This shield closes the rear of a small 400 V motor and carries the rotor's rear bearing. The rotor's air gap is only 0.25 mm. The datum is the tube's rear end face.

- **Tube:** 83 mm outside. The bore is 79 mm for 3.3 mm, then 78 mm with four grooves, 8 mm wide and 39.7 mm in radius, in line with the tie screws.
- **Tie screws:** four M4 on a 73 mm circle, at top, bottom and sides, ending 0.7 mm outside the datum. Locking compound seals their threads.
- **Bearing:** 22 × 7 mm, with a rubbing seal on each side, starting 8 mm inside. It must slide. A wave washer behind it needs 1.5 mm and pushes with 40 N.
- **Shaft end:** 7.9 mm across, ending 3.7 mm outside.
- **Earth lug:** M3 × 5 screw, 17.5 mm from the axis, 40° right of bottom seen from behind, lug seat 5.5 mm inside.
- **Winding:** 42 to 66 mm across, ending 9.8 mm inside. Keep 3 mm away.

At rated torque the pinion loads the bearing with 11 N. Protection is IP44. Yearly need: 5,000.

The 0.25 mm air gap makes centring the main task. I die-cast the shield in A380 and turn the spigot and bearing seat. The spigot is 78.96 mm in the 79 mm tube and the seat 22.02 mm on the 22 mm bearing, so play puts the rotor off centre by at most 0.02 + 0.01 = 0.03 mm. The seat's 0.02 mm also lets the bearing slide.

The seat is 8.5 mm deep: 7 mm of bearing and 1.5 mm for the washer. That would leave 1.5 mm of floor, so a 31 mm boss outside adds 2 mm. The shaft hole is 8.4 mm, a gap of 0.25 mm all round, which keeps out a 1 mm wire. It doesn't keep out splashes; that is left to the bearing's seals.

The web is 3 mm thick. Lugs lengthen the M4 threads to 7.5 mm, and the screws fill about 6 mm of them. These holes run right through, so they need the locking compound against water. The lugs fit the tube's grooves and stay 4.3 mm short of the winding.

The earth screw has its own boss of bare metal. Its hole is blind, so no water enters there.

The part in build123d (millimetres):

```python
"""Rear shield."""

from functools import cache
from math import cos, hypot, radians, sin, tan
from build123d import *

STOCK = 0.3  # on cast faces that are machined
MOTOR_D = 83
REAR_RIM = 2
CAP_D, CAP_H, CAP_HOLE, TIE_PCD = 31, 2, 8.4, 73
SPIGOT_D = 78.96
SPIGOT_L = 3
BEARING_W = 7
SEAT_D = 22.02
SHIELD_HUB = 28
REAR_WEB, REAR_HUB, WAVE_GAP, LUG_H = 3, 8, 1.5, 5.5
EARTH_H = 5.5
EARTH_R = 17.5
EARTH_ANGLE = 310
EARTH_TAP = 5.6
EARTH_DRILL = 6.4


def polar(r, angle, about=(0, 0)):
    return about[0] + r * cos(radians(angle)), about[1] + r * sin(radians(angle))


def four(circle, start=0):
    return [polar(circle / 2, start + 90 * k) for k in range(4)]


TIES = four(TIE_PCD)
EARTH_AT = polar(EARTH_R, EARTH_ANGLE)


def turned(profile, rounds=(), radius=1, at=(0, 0), mode=Mode.ADD):
    """Revolves (radius, z) points about z; those numbered in rounds are filleted."""
    with BuildSketch(Plane.XZ, mode=Mode.PRIVATE) as section:
        Polygon(*profile, align=None)
        if rounds:
            fillet([section.vertices().sort_by_distance((*profile[k], 0))[0] for k in rounds], radius)
    add(Pos(*at) * Solid.revolve(section.sketch.face(), 360, Axis.Z), mode=mode)


def peg(d, start, end, draft=0, at=(0, 0), mode=Mode.ADD):
    """A round boss or hole: d across at its end, and wider toward its start by the draft."""
    wide = d / 2 + abs(end - start) * tan(radians(draft))
    turned([(0, start), (wide, start), (d / 2, end), (0, end)], at=at, mode=mode)


def point_l(d, point=140):
    return d / 2 / tan(radians(point / 2))


def drilled(d, start, end, at=(0, 0), point=140):
    """A blind hole that ends in the drill's point."""
    cone = point_l(d, point) * (1 if end > start else -1)
    turned([(0, start), (d / 2, start), (d / 2, end), (0, end + cone)], at=at, mode=Mode.SUBTRACT)


def roots(builder, z, inside, outside):
    """The edges of the floor at z that lie between two radii."""
    floors = builder.faces().filter_by(Plane.XY).filter_by_position(Axis.Z, z - 0.01, z + 0.01)
    return [e for e in floors.edges() if inside < hypot((e @ 0.5).X, (e @ 0.5).Y) < outside]


@cache
def rear_shield_casting():
    web, floor, face, s = REAR_RIM - REAR_WEB, BEARING_W + WAVE_GAP - REAR_HUB, REAR_RIM + STOCK, STOCK
    rim, spigot = MOTOR_D / 2 + s, SPIGOT_D / 2 + s
    with BuildPart() as casting:
        turned([(CAP_HOLE / 2 - 0.8, face + CAP_H), (CAP_D / 2 + s, face + CAP_H), (CAP_D / 2 + s + 0.1, face), (rim, face), (rim + 0.1, -s),
                (spigot + 0.2, -s), (spigot + 0.1, -SPIGOT_L), (spigot - 3, -SPIGOT_L), (spigot - 3.3, web), (SHIELD_HUB / 2 + 0.3, web),
                (SHIELD_HUB / 2, -REAR_HUB), (SEAT_D / 2 - s, -REAR_HUB), (SEAT_D / 2 - s - 0.45, floor - s), (CAP_HOLE / 2 - 0.5, floor - s)], [8, 9])
        with BuildSketch(Plane.XY.offset(web)):  # lugs for the tie screws
            with PolarLocations(TIE_PCD / 2, 4):
                Circle(4.5)
            Circle(spigot + 0.15, mode=Mode.INTERSECT)
        extrude(amount=-LUG_H - web, taper=3)
        for at in TIES:
            peg(2.5, -LUG_H, face, 2, at, Mode.SUBTRACT)
        fillet(roots(casting, web, SHIELD_HUB / 2 + 2, TIE_PCD / 2 - 1.5), 0.8)
        peg(8, web, -EARTH_H, 3, EARTH_AT)
    return casting.part


rim, spigot, cap, top = MOTOR_D / 2, SPIGOT_D / 2, CAP_D / 2, REAR_RIM + CAP_H
floor = BEARING_W + WAVE_GAP - REAR_HUB
with BuildPart() as shield:
    add(rear_shield_casting())
    turned([(CAP_HOLE / 2, top), (cap - 0.3, top), (cap, top - 0.3), (cap, REAR_RIM), (rim - 0.4, REAR_RIM), (rim, REAR_RIM - 0.4), (rim, 0),
            (spigot, 0), (spigot, -REAR_HUB), (SEAT_D / 2 + 0.3, -REAR_HUB), (SEAT_D / 2, 0.3 - REAR_HUB), (SEAT_D / 2, floor),
            (CAP_HOLE / 2, floor)], mode=Mode.INTERSECT)
    with Locations(TIES):
        Hole(2)  # M4
    peg(3, -EARTH_H, EARTH_TAP - EARTH_H, at=EARTH_AT, mode=Mode.SUBTRACT)  # M3
    drilled(2.5, -EARTH_H, EARTH_DRILL - EARTH_H, EARTH_AT)

result = shield.part
```
